- Axle of the pan motor from which a drone's camera hangs; it turns with the camera, 100° each way.
- Heights in mm, measured downward from the top face of the motor's base.
- Two ball bearings, 3 mm bore, inner rings 4 mm outside, at 0 to 2.5 and 8.8 to 11.3.
- Below them the motor's bell, with a 3 mm bore from 11.3 to 15.8. The shaft must hold it up and keep the bearings free of play.
- Three cable bundles, 0.7 mm each, pass down the middle and twist as the camera pans.
- Load: the camera's weight, under 1 N, and 13 mN·m of tilt from its overhang; twice that in a hard landing.
- Outdoors, no lubrication. 50,000 a year.

Three 0.7 mm bundles fill a circle of 1.5 mm, so the bore is 1.8 mm, which leaves them free to twist. On sharp ends the bundles would chafe as they twist, so both edges of the bore are rounded to a radius of 0.2 mm, which fits the 0.3 mm of flat face at the lower end. In a 3 mm shaft the bore leaves a wall of 0.6 mm. In a hard landing the overhang bends it with 26 mN·m on a section modulus of 2.3 mm³, about 11 MPa, so strength is no issue. I turn and drill it from 303 stainless bar, which machines well and stands rain, though salt spray can pit it.

A head 4 mm across and 0.6 mm thick rests on the upper bearing's inner ring and carries everything that hangs below. It touches only that ring. The journal is 2.99 mm, a sliding fit, so the shaft can be pushed in last and bonded in the bell under light preload, which takes up the play. The bonded end is 0.02 mm thinner, to leave room for adhesive, and stops 0.6 mm short of the bell's end.

The part in CadQuery (millimetres):

```python
"""Yaw shaft, drawn head down: z is the height measured downward from the top face of the motor's base."""

import cadquery as cq

# Longer than the gimbal's other motors: it holds the overhung camera when the craft banks
YAW_SERVO = dict(tube_top=11.3, shaft=3, race=4, top=12.8, hub=(8, 3))
SERVO_BORE, SERVO_HEAD = 1.8, 0.6
BORE_ROUND = 0.2  # radius of the bore's edges, on which the twisting cables rub


def servo_shaft_profile(m):
    """A hollow pin: head, a journal that slides through the bearings, and a tip that is bonded in the bell under light preload."""
    r, bore, top = (m["shaft"] - 0.01) / 2, SERVO_BORE / 2, m["top"] + m["hub"][1] - 0.6
    return [
        (bore, -SERVO_HEAD),
        (m["race"] / 2, -SERVO_HEAD),
        (m["race"] / 2, 0),
        (r, 0),
        (r, m["tube_top"]),
        (r - 0.01, m["tube_top"] + 0.2),
        (r - 0.01, top - 0.3),
        (r - 0.3, top),
        (bore, top),
    ]


profile = servo_shaft_profile(YAW_SERVO)

result = (
    cq.Workplane("XZ")
    .polyline(profile)
    .close()
    .revolve(360, (0, 0), (0, 1))
    .edges("%CIRCLE")
    .edges(cq.selectors.RadiusNthSelector(0))  # the two edges nearest the axis
    .fillet(BORE_ROUND)
)
```
